A drone's plastic canopy is held by one M3 screw at the front and one at the rear. Each screw goes in horizontally and needs something solid behind the canopy wall. Design that piece; we need 400 a year.

Heights are from the top of the hub's bottom plate, distances from the hub's centre.

- The canopy screw sits 6 mm up. The wall's inner face is 136.8 mm out at that height, and leans 3 degrees inward going up.
- The plate's edge is 133 mm out. Two M3 screws come up through it, 14 mm apart and 128 mm out, and reach 6 mm above it.
- The canopy comes off often, so the thread must last.
- Wash water and spray get in here at times.

A thread that is used at every service wants metal, and the shape is little more than a short bar. I saw it from 6061-T6 flat bar, with one face cut at the canopy's 3 degrees so that the wall lies flat when the screw pulls it in. Two holes for the plate and one for the canopy are drilled and tapped M3 in a jig, then it is anodised.

The block is 25 mm long, 12 mm high and 12 mm deep at mid-height. Its outer face stands 136.4 mm out, 0.4 mm behind the canopy's wall, so it overhangs the plate's edge by a little over 3 mm. The two fixing screws therefore sit 2.4 mm inboard of the block's middle, where the plate still has metal round them.

The canopy's thread runs straight through between the two upright ones, with 4 mm of metal on each side.

The part in CadQuery (millimetres):

```python
"""Canopy block. The origin lies on top of the bottom plate, 130.4 mm out from the hub's centre, and +y points outward.
CANOPY_SCREW_Z alone is measured from the arms' axes, 19 mm above the plate."""

from math import radians, tan
import cadquery as cq

CANOPY_DRAFT = 3
CANOPY_SCREW_Z = -13
BLOCK, BLOCK_LONG, BLOCK_Y = 12, 25, 130.4  # takes the canopy's screw
BLOCK_HOLES, BLOCK_HOLE_Y = 14, 128
PLATE_GAP = 38
PLATE_IN = PLATE_GAP / 2

lean = BLOCK / 2 * tan(radians(CANOPY_DRAFT))  # its outer face follows the canopy's wall
block = (
    cq.Workplane("YZ")
    .polyline([(-BLOCK / 2, 0), (BLOCK / 2 + lean, 0), (BLOCK / 2 - lean, BLOCK), (-BLOCK / 2, BLOCK)])
    .close()
    .extrude(BLOCK_LONG / 2, both=True)
)
holes = (
    cq.Workplane("XY")
    .pushPoints([(x * BLOCK_HOLES / 2, BLOCK_HOLE_Y - BLOCK_Y) for x in (-1, 1)])
    .circle(3 / 2)
    .extrude(BLOCK)
)
screw_hole = (
    cq.Workplane("XZ", origin=(0, 0, PLATE_IN + CANOPY_SCREW_Z))
    .circle(3 / 2)
    .extrude(BLOCK, both=True)
)

result = block.cut(holes).cut(screw_hole)
```
